Motor cables run along one side of a gangway's rear floor for about a metre, beside an 80 mm high beam, and boots must be kept off them. Take the beam's inner face as datum, and the crossbars' top as ground level. The floor plate's edge is 120 mm from the beam. Two crossbars, 455 mm apart, each offer an M6 thread 85 mm from the beam. At one of them two M16 bolt heads, 10 mm high and 28 mm over corners, stand 44 mm from the beam. The cables must be reachable for repair on a wet, salty deck. Ten are needed a year.

The beam already forms one wall of the duct, so the cover is only a channel on its side: an upright wall, a roof toward the beam and a foot to screw down. It is 3 mm 5052 sheet, cut flat by laser and folded twice, 980 mm long.

The wall is 83 mm high and stands 110 mm from the beam, which leaves 10 mm to the floor plate. The roof is 120 mm deep: it rests on the beam by 10 mm, and ends 5 mm short of the railing's feet there. Nothing hooks under the beam, but the foot reaches under the cables nearest the wall. With its screws out, the cover is raised over the edge of the floor plate, drawn 35 mm away from the beam and then lifted off.

The foot is only 35 mm deep. It takes in the M6 threads, but ends 17 mm clear of the M16 heads; a foot as deep as the roof would land on them. Each 6.6 mm screw hole has a 14 mm hole above it in the roof, so screw and key go in from the top. White powder coat finishes it.

The roof rests on the beam so that the cover bears a boot. If it hung from the wall alone, 800 N near its free edge, 100 mm out, would put 80 N m into the foot. Even spread over 160 mm of the 3 mm sheet, that is 330 MPa, and 5052-H32 yields at about 190. Held up at both edges, the roof bends most with the boot in the middle of its 110 mm span: 22 N m, or 92 MPa over the same 160 mm.

CAD program (CadQuery, mm):

```python
"""Cable cover. Z = 0 is the wall's outer face, 110 from the beam, and Z points away from the beam.
Y points down, with the crossbars' top at Y = 41.5 and the beam's top at Y = -38.5; X = 0 is the middle of the length."""

import cadquery as cq

SIDES = (-1, 1)
CLEAR_OF = {6: 6.6}  # ISO 273 medium
EDGE_BREAK = 0.3  # chamfer on the open cut edges of pieces too large for the tumbler, made by hand before folding and welding

BOND_Y = -325
# cable cover: a channel on its side, open toward the near beam, on which its roof rests
DUCT_LENGTH, DUCT_WIDTH, DUCT_HEIGHT = 980, 83, 120  # outside sizes
DUCT_T, DUCT_R = 3, 4  # sheet thickness, inner bend radius
DUCT_AT, DUCT_FOOT, DUCT_SCREWS_X = (-50, -300), 35, (-400, 55)
DUCT_HOLES = [(x - DUCT_AT[0], BOND_Y - DUCT_AT[1]) for x in DUCT_SCREWS_X]

side = DUCT_WIDTH / 2
bend = DUCT_R + DUCT_T

# the foot is the shorter flange
part = (
    cq.Workplane("YZ", origin=(-DUCT_LENGTH / 2, 0, 0))
    .moveTo(-side, -DUCT_HEIGHT)
    .lineTo(-side, -bend)
    .tangentArcPoint((bend - side, 0), relative=False)
    .lineTo(side - bend, 0)
    .tangentArcPoint((side, -bend), relative=False)
    .lineTo(side, -DUCT_FOOT)
    .lineTo(side - DUCT_T, -DUCT_FOOT)
    .lineTo(side - DUCT_T, -bend)
    .tangentArcPoint((side - bend, -DUCT_T), relative=False)
    .lineTo(bend - side, -DUCT_T)
    .tangentArcPoint((DUCT_T - side, -bend), relative=False)
    .lineTo(DUCT_T - side, -DUCT_HEIGHT)
    .close()
    .extrude(DUCT_LENGTH)
)

# all edges of the cut faces but those across the sheet
part = (
    part.faces("|X or >Z[0] or >Z[1]")
    .edges()
    .filter(lambda edge: edge.Length() > 1.5 * DUCT_T)
    .chamfer(EDGE_BREAK)
)

for s, d in zip(SIDES, (14, CLEAR_OF[6])):
    part = part.cut(
        cq.Workplane("XZ", origin=(0, s * side, 0))
        .pushPoints(DUCT_HOLES)
        .circle(d / 2)
        .extrude(s * DUCT_T)
    )

result = part
```
